Please design the upright that carries either end of a five-tier counter display rack. We need 40,000 a year, without a new forming tool.

Measure from the counter and the front edge of the lowest tray. Five trays, each 53 mm deep and 39 mm high, butt against the part, which must back each tray's end up to the rim. The lowest sits 3 mm up, each next one 53 mm further back and 41 mm higher. Every tray end has two 4.5 mm holes, 16.5 and 36.5 mm behind its front edge and 21 mm above its underside. M4 x 8 pan head screws enter from outside. Tray wall and nut take 5.3 mm, and no tip may pass the nut.

Each tray brings 8 N, up to 13 mm off its middle, even alone. Goods must show through, in window sun at 50 °C. Limit: 150 g.

With no tool to pay for, a flat plate laser cut from clear acrylic sheet suits the job. Acrylic stands the sun and the heat.

The screw sets the thickness: 8 - 5.3 = 2.7 mm, the light gauge of 3 mm sheet, puts the tip flush with the nut. The plate weighs about 121 g; 4 mm sheet would weigh 180 g.

The bottom edge runs the full 265 mm, so the top tray's load, at most 13 mm behind its middle, falls 12 mm inside the rear corner. A 48 mm front edge, a straight slope and a 54 mm level top, measured before the corners are rounded, cover every tray end.

Ten plain 4.5 mm holes match the trays, with centres at least 16.5 mm from any edge. Countersinks would wedge the brittle sheet and make the plate handed; plain holes let one part fit both ends. Corners are rounded, 5 mm at the ends of the slope and 1.5 mm elsewhere.

The part in CadQuery (millimetres):

```python
"""Side panel. Flat plate, the same for both sides: x runs to the rear, y upward."""

import cadquery as cq

TIERS = 5
RUN, RISE = 53, 41  # from one tray to the next
FOOT = 3  # under the lowest tray
PANEL_T = 2.7  # the light gauge of 3 mm acrylic sheet
TRAY_W = 53
TRAY_H = 39
HOLE_D = 4.5  # clearance for M4, ISO 273 medium
HOLE_PITCH, HOLE_Z = 20, 21
END_HOLES = [(side * HOLE_PITCH / 2, HOLE_Z) for side in (-1, 1)]
DEPTH = (TIERS - 1) * RUN + TRAY_W
HEIGHT = FOOT + (TIERS - 1) * RISE + TRAY_H
FRONT_H, TOP_L = 48, 54
SLOPE_R, CORNER_R = 5, 1.5
PANEL_CORNERS = {
    (0, 0): CORNER_R,
    (DEPTH, 0): CORNER_R,  # square rear foot
    (DEPTH, HEIGHT): CORNER_R,
    (DEPTH - TOP_L, HEIGHT): SLOPE_R,
    (0, FRONT_H): SLOPE_R,
}
TRAY_PLACES = [(TRAY_W / 2 + i * RUN, FOOT + i * RISE) for i in range(TIERS)]
HOLE_PLACES = [(y + dy, z + dz) for y, z in TRAY_PLACES for dy, dz in END_HOLES]

panel = cq.Workplane("XY").polyline(list(PANEL_CORNERS)).close().extrude(PANEL_T)
for (x, y), radius in PANEL_CORNERS.items():
    corner = cq.selectors.NearestToPointSelector((x, y, PANEL_T / 2))
    panel = panel.edges("|Z").edges(corner).fillet(radius)

panel = (
    panel.faces(">Z")
    .workplane(origin=(0, 0, 0))
    .pushPoints(HOLE_PLACES)
    .hole(HOLE_D)
)

result = panel
```
